A robot's gear reducer needs a true seat inside a long cast housing whose pocket can't be machined. Design the piece that gives it one. Datum: the reducer's axis and its seating plane.
- Reducer: nose 89.96 across, passing through; flange 118 across and 7 thick; eight M5 x 16 screws on a 109 circle, the first at 15°.
- Housing: as-cast pocket 130 across, its floor 15.5 below the seating plane, with a 97 hole for the nose. The pocket may be out of place by 2.5 mm in any direction.
- Four 5.5 holes come through the floor on a 112 circle, at −52.5°, −7.5°, 37.5° and 82.5°.
- A mandrel can hold the piece true to the housing's milled rim during assembly.
- Torque through the seat: 168 N m at work, about 480 in a crash.
- 1,200 a year.

The seat has to be accurate although the pocket isn't, so I make it a loose ring that never touches the casting. At 123 across and 12 thick it leaves 3.5 mm at its side and underneath. That takes up the 2.5 mm error and is filled with epoxy while the mandrel holds the ring.

It is turned from 6061-T6 tube, with seat and 90 H7 bore cut in one chucking, so they are square to each other. Twelve M5 threads go right through: eight for the reducer, and four for screws from the housing's far side, which back up the resin. The four sit midway between reducer screws. The reducer's screws pass its 7 mm flange and get 9 mm of thread.

In a crash each of the eight carries 480 / (8 × 0.0545) = 1.1 kN sideways, which their clamping shares. A 1 mm chamfer leads the nose in.

The model, in CadQuery:

```python
"""Seat ring. The reducer's seat and pilot, H7; z = 0 is the seat. A mandrel that is located on the housing's milled rim holds it true
while its epoxy bed hardens; four screws then go in from the housing's far side."""

import cadquery as cq

POD_RING_D = 123
SEAT_T = 12
SEAT_SCREW_PCD = 112
SEAT_SCREW_FROM = -52.5
NOSE_D = 90
REDUCER_PCD = 109

seat = (
    cq.Workplane("XY")
    .circle(POD_RING_D / 2)
    .circle(NOSE_D / 2)
    .extrude(-SEAT_T)
    .faces(">Z")
    .edges()
    .chamfer(1)
)
seat = seat.faces(">Z").workplane(origin=(0, 0, 0)).polarArray(REDUCER_PCD / 2, 15, 360, 8).hole(5)
# on the side where a drill and a driver pass the housing's wall
seat = (
    seat.faces(">Z")
    .workplane(origin=(0, 0, 0))
    .polarArray(SEAT_SCREW_PCD / 2, SEAT_SCREW_FROM, 360 / 8, 4, fill=False)
    .hole(5)
)

result = seat
```
